Design the underside of a drone's right wing, from root joint to tip. Ribs, stringers and a tubular spar lie inside and carry the bending; this piece holds the aerofoil's shape.

X is outboard from the aircraft's centreline, Y aft from its nose, in mm.
- Panel: X 240 to 1815. Chord 440 at the root, 314 at the tip; nose from Y 866 to 956. Section 13 % thick, 3 % camber.
- Aileron: 724 long, centred at X 1449. Hinge at Y 1203 there, 75 ahead of the trailing edge. The wing tip piece closes its outer end.
- A control horn 4 thick swings below the hinge line at mid-length.
- A servo, with screws up to 119 ahead of the hinge, needs access from below.
- Boom supports, 12 in diameter, pass at X 724, Y 977 and 1190.
- A 24 x 36 connector at X 724, Y 945 floats 1 each way.
- Mean air load: 1.2 kPa. Sun and light rain.
- 100 a year; no laminating.

With the structure inside, the skin can be thin: 1 mm ABS sheet, vacuum-formed, at about 0.6 kg. Forming suits a panel 1.57 m long at this volume, because the tool is open and one-sided. The wing is split on its chord plane, so the underside is a shallow tray without undercuts.

All openings are routed afterwards. The aileron's cut-out starts 6 mm ahead of the hinge and runs out through the tip end, where the tip piece closes it. A slot 8 wide gives the 4 mm horn 2 mm at each side.

The servo gets a 68 x 66 opening that reaches 126 ahead of the hinge, past its furthest screws. Two 4 mm holes beside it take a cover's screws. The boom supports pass through 13 mm holes, and the connector through 26 x 38, which is exactly its float. White paint limits heating in the sun.

The model, in FreeCAD:

```python
"""Right lower skin. It is drawn as the left one, with X outboard, and then mirrored, so the finished panel lies at negative X. Z runs up from the ground."""

import math
import FreeCAD as App
import Part
from FreeCAD import Vector

HALF_SEAM = 0.09
SIDES = (1, -1)  # left and right, or upper and lower
WING_Z = 535
ROOT_X, ROOT_NOSE, ROOT_CHORD = 240, 866, 440
TIP_X, TIP_NOSE, TIP_CHORD = 1815, 956, 314
WING_THICK, WING_CAMBER = 0.13, 0.03
FOIL_STEPS = (0.0, 0.06, 0.13, 0.22, 0.33, 0.45, 0.57, 0.69, 0.8, 0.9, 1.0)
EDGE = 1.5
SKIN = 1
ROOT_GAP = 0.4
FLOAT = 1
AILERON = (11, 75, 362, 300)
AILERON_X = 1449
COVE = 6
ROD = 85
ARM_SLOT = (8, 44)
SERVO_MID = -ROD - 10
SERVO_BAY = (68, 66)
SERVO_BAY_Y = SERVO_MID + 2
COVER_SCREW_X = 43
BOOM_X = 724
BOOM_SCREWS = (977, 1190)
BOOM_PLUG = (24, 36, 35)
BOOM_PLUG_Y = 945
BOOM_POST = (12, 7)


def foil_point(chord, thick, camber, side, step, edge=EDGE):
    """A point of a four-digit aerofoil; step is the root of its share of the chord."""
    u = step * step
    half = 5 * thick * (0.2969 * step - 0.126 * u - 0.3516 * u ** 2 + 0.2843 * u ** 3 - 0.1036 * u ** 4)
    return Vector(0, u * (chord - edge), (4 * camber * u * (1 - u) + side * half) * chord + side * edge * u ** 3)


def foil_wire(upper, lower):
    """Two faces from nose to tail, closed by a round trailing edge."""
    faces = []
    for points in (upper, lower):
        curve = Part.BSplineCurve()
        curve.interpolate(Points=points, Parameters=list(FOIL_STEPS))
        faces.append(curve.toShape())
    tail = (upper[-1] + lower[-1]) * 0.5 + Vector(0, (upper[-1].z - lower[-1].z) / 2, 0)
    return Part.Wire([faces[0], Part.Arc(upper[-1], tail, lower[-1]).toShape(), faces[1]])


def foil(chord, thick, camber=0.0, inset=0.0, edge=EDGE):
    """A closed aerofoil with its nose at the origin, so far inside the skin."""
    faces = []
    for side in SIDES:
        points = [Vector(0, inset, 0)]
        for step in FOIL_STEPS[1:-1]:
            point = foil_point(chord, thick, camber, side, step, edge)
            way = foil_point(chord, thick, camber, side, step + 0.001, edge) - point
            way.normalize()
            points.append(point + Vector(0, way.z, -way.y) * (side * inset))
        faces.append(points + [Vector(0, chord - edge, side * max(edge - inset, 0.3))])
    return foil_wire(*faces)


def wing_at(x):
    """Nose and chord of the wing."""
    share = (x - ROOT_X) / (TIP_X - ROOT_X)
    return ROOT_NOSE + (TIP_NOSE - ROOT_NOSE) * share, ROOT_CHORD + (TIP_CHORD - ROOT_CHORD) * share


def wing_outline(x, inset=0.0):
    nose, chord = wing_at(x)
    return foil(chord, WING_THICK, WING_CAMBER, inset).translated(Vector(x, nose, WING_Z))


def wing_body(inset=0.0, start=ROOT_X + ROOT_GAP, end=TIP_X):
    return Part.makeLoft([wing_outline(x, inset) for x in (start, end)], True, True)


SWEEP = math.degrees(math.atan2(sum(wing_at(TIP_X)) - sum(wing_at(ROOT_X)), TIP_X - ROOT_X))
AILERON_HINGE = App.Placement(
    Vector(AILERON_X, sum(wing_at(AILERON_X)) - AILERON[1], 0),
    App.Rotation(Vector(0, 0, 1), SWEEP),
)
CUT_Z, CUT_HEIGHT = WING_Z - 60, 120


def circles(diameter, points):
    return [Part.makeCylinder(diameter / 2, CUT_HEIGHT, Vector(x, y, CUT_Z)) for x, y in points]


def window(x0, x1, y0, y1, radius):
    box = Part.makeBox(x1 - x0, y1 - y0, CUT_HEIGHT, Vector(x0, y0, CUT_Z))
    return box.makeFillet(radius, [e for e in box.Edges if e.BoundBox.ZLength > 1])


def opening(size, x, y, radius, play=0.0):
    return window(x - size[0] / 2 - play, x + size[0] / 2 + play, y - size[1] / 2 - play, y + size[1] / 2 + play, radius)


def surface_cutout(surface, beyond=0):
    """What is routed out of a skin for a control surface, its horn and its servo, about the hinge."""
    radius, chord, half, _ = surface
    return [
        window(-half - 3, half + 3 + beyond, -COVE, chord + 15, 3),
        window(-ARM_SLOT[0] / 2, ARM_SLOT[0] / 2, -radius - 2, 4, 3),
        opening(SERVO_BAY, 0, SERVO_BAY_Y, 4),
        *circles(4, [(s * COVER_SCREW_X, SERVO_BAY_Y) for s in SIDES]),
    ]


def wing_cutouts():
    """All that is routed out of the left wing's lower skin."""
    return [
        *[cut.transformed(AILERON_HINGE.toMatrix()) for cut in surface_cutout(AILERON, 15)],
        *circles(BOOM_POST[0] + 1, [(BOOM_X, y) for y in BOOM_SCREWS]),
        opening(BOOM_PLUG, BOOM_X, BOOM_PLUG_Y, 4, FLOAT),
    ]


def wing_skin():
    skin = wing_body().cut(wing_body(SKIN, ROOT_X - 5, TIP_X + 5))
    below = Part.makeBox(
        TIP_X - ROOT_X + 20, ROOT_CHORD + 40, 60 - HALF_SEAM,
        Vector(ROOT_X - 10, ROOT_NOSE - 20, WING_Z - 60),
    )
    return skin.common(below).cut(wing_cutouts()).removeSplitter()


left = wing_skin()

result = left.mirror(Vector(0, 0, 0), Vector(1, 0, 0))
Part.show(result)
```
